Cover for the turning root of a robot thumb, to keep fingers and crumbs out; it needn't seal. 500 a year, removable by hand. Datum: swing axis, z up; the thumb leaves toward −y.

It rides on a yoke, 10 × 15 mm from z 1.6 to 8.8. Above that it is 7.7 mm wide, and its back slopes from y 7.5 to y 3.4 at the top, z 13.3. Down the yoke's axis runs a 4 mm hole that widens to 6 mm below z 9.4; a shaft ends at z 7.9. Underneath, a fixed deck lies at z 1, with a stop that reaches 10.2 mm out and up to z 3.4. The surrounding palm skin has a 25.4 mm opening.

The thumb bends by 35° about a cross axis at y −12.6, z 4.7. The rim of its rubber boot swings round this axis at a radius of about 18 mm and is nearly 18 mm wide inside. A 2 mm link passes at x 0, from a 4.6 mm eye at y −4.5, z 11, up and out toward −y. A cable leaves below z 9, between 25° and 95° from x.

It has to snap on by hand and give way if something is caught, so it is pressed in silicone with a 1.3 mm wall.

The main form is a dome about the swing axis, 24.6 mm across. That leaves 0.4 mm of air to the palm skin outside and 0.8 mm to the stop inside. Its lower edge ends 0.4 mm above the deck, so it turns freely with the yoke.

Toward the thumb the dome runs into a visor, rounded about the bending axis with a radius of 16.4 mm and 16.4 mm wide. The boot's rim swings over it with about 1.5 mm of air at the crown; a visor radius of 17.4 mm would bring that to 0.5 mm. The gap stays covered until the last few degrees before the thumb is wide open. There the rim passes the visor's front edge and leaves some 2 mm, and up to about 4 mm at the sides: fingers stay out, but small crumbs can get in. That misses the brief, so the cuff must change: besides the larger radius, the visor needs a soft lip along its front edge, 0.5 mm thin and 5 mm long, slotted for the link. It leans up and forward against the inside of the boot's rim and bends back when the thumb shuts. The edge itself can't come forward, as the frame of the shut thumb stands only 0.5 mm in front of it.

A peg in the middle holds it. The 4.2 mm neck is a light squeeze in the yoke's 4 mm hole. The tapered 5.4 mm head pushes through and catches under the shoulder at z 9.4, just above the shaft. A 3 mm slot lets the link through, and a window in the side the cable.

The model, in build123d:

```python
"""Thumb cuff."""

from build123d import *

LINK_SLOT = 2.2
BASE_EYE = 2.3
BASE_PIVOT = (-12.6, 4.7)
BASE_ANCHOR = (-4.5, 11)
YOKE_TOP = 13.3
PEG_D = 4
PEG_HEAD, PEG_SEAT = 5.4, 9.4  # the head of the cuff's peg, and the shoulder in the yoke behind which it buttons
POST_TOP = 7.9
DECK_TOP = 1
MOUND_R = 12.3
CUFF_TOP = 16.5
VISOR, SKIN_GAP = (8.2, 16.4), 0.5  # half width and radius of the cuff's visor about the base pivot; air about the base link's eye
GLOVE_WALL = 1.3
X = Vector(1, 0, 0)
CUT, KEEP = Mode.SUBTRACT, Mode.INTERSECT


def outline(corners):
    """A polygon; a third number rounds that corner."""
    with BuildSketch() as sketch:
        with BuildLine():
            Polyline([c[:2] for c in corners], close=True)
        make_face()
        for u, v, radius in (c for c in corners if len(c) == 3):
            fillet(sketch.vertices().sort_by_distance((u, v, 0))[0], radius)
    return sketch.sketch


def oblong(u0, u1, v0, v1, radius=0):
    return outline([(*c, radius) if radius else c for c in ((u0, v0), (u1, v0), (u1, v1), (u0, v1))])


def prism(sketch, axis, start, end, mode=Mode.ADD):
    """Extrudes a sketch of (y, z) along X, of (x, z) along Y, or of (x, y) along Z."""
    plane = {Axis.X: Plane.YZ.offset(start), Axis.Y: Plane.XZ.offset(-start), Axis.Z: Plane.XY.offset(start)}[axis]
    return extrude(plane * sketch, end - start, dir=axis.direction, mode=mode)


def across(sketch, width, mode=Mode.ADD):
    return prism(sketch, Axis.X, -width / 2, width / 2, mode)


def turned(profile, mode=Mode.ADD):
    """Revolves (r, z) corners about Z."""
    return revolve(Plane.XZ * outline(profile), Axis.Z, mode=mode)


def capsule(r, bottom, top):
    """The thumb root's outline about its axis."""
    return [(0, bottom), (r, bottom, r - 6), (r, top, r - 1), (0, top)]


CUFF_FRONT, CUFF_WINDOW = -8, 9


def cuff_form(grow):
    """A dome about the axis of rotation, and a visor about the base pivot, over which the boot's rim swings."""
    with BuildSketch() as visor:
        Ellipse(VISOR[0] + grow, VISOR[1] + grow)
        split(bisect_by=Plane.XZ)
    with BuildPart() as part:
        revolve(Pos(0, *BASE_PIVOT) * visor.sketch, Axis((0, *BASE_PIVOT), X))
        turned(capsule(MOUND_R + grow, -8, CUFF_TOP + grow))
    return part.part


def cuff_room():
    """The hollow of the cuff, less the peg that buttons into the yoke."""
    neck, tip = PEG_D / 2 + 0.1, POST_TOP + 0.2
    with BuildPart() as part:
        add(cuff_form(-GLOVE_WALL))
        turned([(0, tip), (neck - 0.3, tip), (PEG_HEAD / 2, PEG_SEAT - 0.4), (PEG_HEAD / 2, PEG_SEAT), (neck, PEG_SEAT), (neck, 25), (0, 25)], CUT)
        across(oblong(CUFF_FRONT, BASE_ANCHOR[0] + BASE_EYE + SKIN_GAP, POST_TOP, YOKE_TOP), LINK_SLOT + 2 * SKIN_GAP)  # clears the base link's eye
    return part.part


def cuff_outside():
    with BuildPart() as part:
        add(cuff_form(0))
        across(oblong(CUFF_FRONT, 15, DECK_TOP + 0.4, 25), 30, KEEP)
        prism(oblong(-1.5, 1.5, -12, -4, 1), Axis.Z, 0, 25, CUT)  # way of the base link
        prism(outline([(0, 0), polar(20, 25), polar(20, 95)]), Axis.Z, 0, CUFF_WINDOW, CUT)  # way of the thumb's lead
    return part.part


with BuildPart() as part:
    add(cuff_outside())
    add(cuff_room(), mode=CUT)

result = part.part
```
